The rear frame of an indoor carrier needs two upright side walls, 600 a year. Positions run rearward from the drive axle and upward from the upper face of the 5 mm steel floor. The floor starts at 66 and a cross wall stands at 268, 100 high. A 10 mm hinge arm lies flat against the wall's inner face from 74 to 130 and reaches forward to a hinge at 0, 127 up, which brings about 1.2 kN. A cover post with an M5 stud stands at 77, 108 up. Bodywork brackets with M5 screws rest at 140 and 205, 100 up. The wall, floor, cross wall and arm become one permanent structure.

The hinge force turns the arm about its root with roughly 1.2 kN x 0.1 m = 120 N m, and this wall spreads that into floor and cross wall. I cut it by laser from 12 mm S355, which welds well to all three and is thick enough for M5 threads down into its edge with 3.5 mm of steel each side.

The outline runs from 66 to 268. It is 100 high, with a step up to 108 at the front for the cover post. Two tabs at 160 and 240 stand it in slots of the floor.

Where the arm lies there is a 32 x 48 opening, so the arm can be welded round that rim as well as round its own edge. That ties the joint in the middle, where outer welds alone would leave two loose faces. A second window, 106 x 56, lightens the rear part.

The model, in build123d:

```python
"""Rear side plate. x runs rearward from the drive axle, and y upward from the ground, 23 below the steel floor's upper face; post_foot and rail_threads give these two as the carrier's y and z."""

from build123d import *

SKIN = 3  # formed ABS
CLEARANCE_Z = 18
FRONT_DECK_Z, REAR_DECK_Z = 210, 235
RAMP_START, RAMP_END = -85, 125
RAMP_SLOPE = (REAR_DECK_Z - FRONT_DECK_Z) / (RAMP_END - RAMP_START)
SIDE_OF = {"front": -1, "rear": 1}
COLLAR_R = 278
DIMPLE_DEPTH = 5
RAIL_X = {"front": 270, "rear": 266}  # middles of the side plates
COVER_SCREWS = {  # x, y; each has its twin at -x
    "front": [(RAIL_X["front"], -121), (62, -310)],
    "rear": [(RAIL_X["rear"], 77), (165, 272)],  # the rearmost pair
}
FLOOR_T = 5
RAIL_T = 12
FLOOR_TOP, RAIL_TOP = CLEARANCE_Z + FLOOR_T, 123
REAR_FLOOR_START = 66
BULKHEAD_Y = 268
HINGE_TOP = 180
TAB_L = 24
TAB_H = 4
RAIL_TABS = {"front": (-240, -105), "rear": (160, 240)}
HINGE_ARM_TAB = 102
POST_L = 90
SHELL_BRACKET_Y = {"front": (-155, -245), "rear": (140, 205)}
TRAY_T = 6
TRAY_TOP = RAIL_TOP + TRAY_T
TIE_BAR_Y = 52
TIE_BAR_SCREWS = 14
THREAD_PITCH = {3: 0.5, 4: 0.7, 5: 0.8, 6: 1.0, 8: 1.25, 10: 1.5}
SIDES = (1, -1)
HIGH = (Align.CENTER, Align.CENTER, Align.MAX)


def deck_z(y):
    return min(max(FRONT_DECK_Z + (y - RAMP_START) * RAMP_SLOPE, FRONT_DECK_Z), REAR_DECK_Z)


def cover_screws(end):
    """Seats of a cover's screws, at the bottom of their dimples."""
    return [(side * x, y, TRAY_TOP + POST_L + SKIN if y < -COLLAR_R else round(deck_z(y)) - DIMPLE_DEPTH) for x, y in COVER_SCREWS[end] for side in (1, -1)]


def blind_thread(size, depth):
    """Blind tapped holes down from the places at hand."""
    Cylinder(size / 2, depth, align=HIGH, mode=Mode.SUBTRACT)
    Cylinder(round(size - THREAD_PITCH[size], 1) / 2, depth + 3 * THREAD_PITCH[size], align=HIGH, mode=Mode.SUBTRACT)


def rounded(*corners):
    """A polygon of corners (x, y, radius), given counter-clockwise."""
    with BuildSketch() as outline:
        Polygon(*[c[:2] for c in corners], align=None)
        for x, y, radius in corners:
            if radius:
                fillet(outline.vertices().sort_by_distance((x, y, 0))[0], radius)
    return outline.sketch


def post_foot(end, k):
    """y and z of the foot of a cover's post."""
    _, y, z = cover_screws(end)[2 * k]
    return y, z - SKIN - POST_L


def rail_threads(end):
    """y and z of the M5 holes in a side plate's upper edge."""
    return [post_foot(end, 0), *[(y, RAIL_TOP) for y in SHELL_BRACKET_Y[end]], *(tie_bar_threads(end) if end == "front" else [])]


def tie_bar_threads(end):
    return [(SIDE_OF[end] * TIE_BAR_Y + side * TIE_BAR_SCREWS / 2, HINGE_TOP) for side in SIDES]


EDGE_THREAD = 11


def edge_threads(points, thickness):
    """M5 holes down into the upper edge of the plate at hand."""
    with Locations(*[Location((u, v, thickness), (-90, 0, 0)) for u, v in points]):
        blind_thread(5, EDGE_THREAD)


def tabs(*places):
    """Tabs under the lower edge of the plate that is being sketched."""
    with Locations(*[(u, FLOOR_TOP) for u in places]):
        Rectangle(TAB_L, TAB_H, align=(Align.CENTER, Align.MAX))


post_y, post_z = post_foot("rear", 0)
with BuildPart() as plate:
    with BuildSketch():
        add(rounded((REAR_FLOOR_START, FLOOR_TOP, 0), (BULKHEAD_Y, FLOOR_TOP, 0), (BULKHEAD_Y, RAIL_TOP, 0), (post_y + 20, RAIL_TOP, 4), (post_y + 12, post_z, 4), (REAR_FLOOR_START, post_z, 2)))
        tabs(*RAIL_TABS["rear"])
        with Locations((195, 70)):
            RectangleRounded(106, 56, 15, mode=Mode.SUBTRACT)
        with Locations((HINGE_ARM_TAB, 66)):
            RectangleRounded(32, 48, 15, mode=Mode.SUBTRACT)  # the hinge arm is welded on round this opening too
    extrude(amount=RAIL_T)
    edge_threads(rail_threads("rear"), RAIL_T / 2)

result = plate.part
```
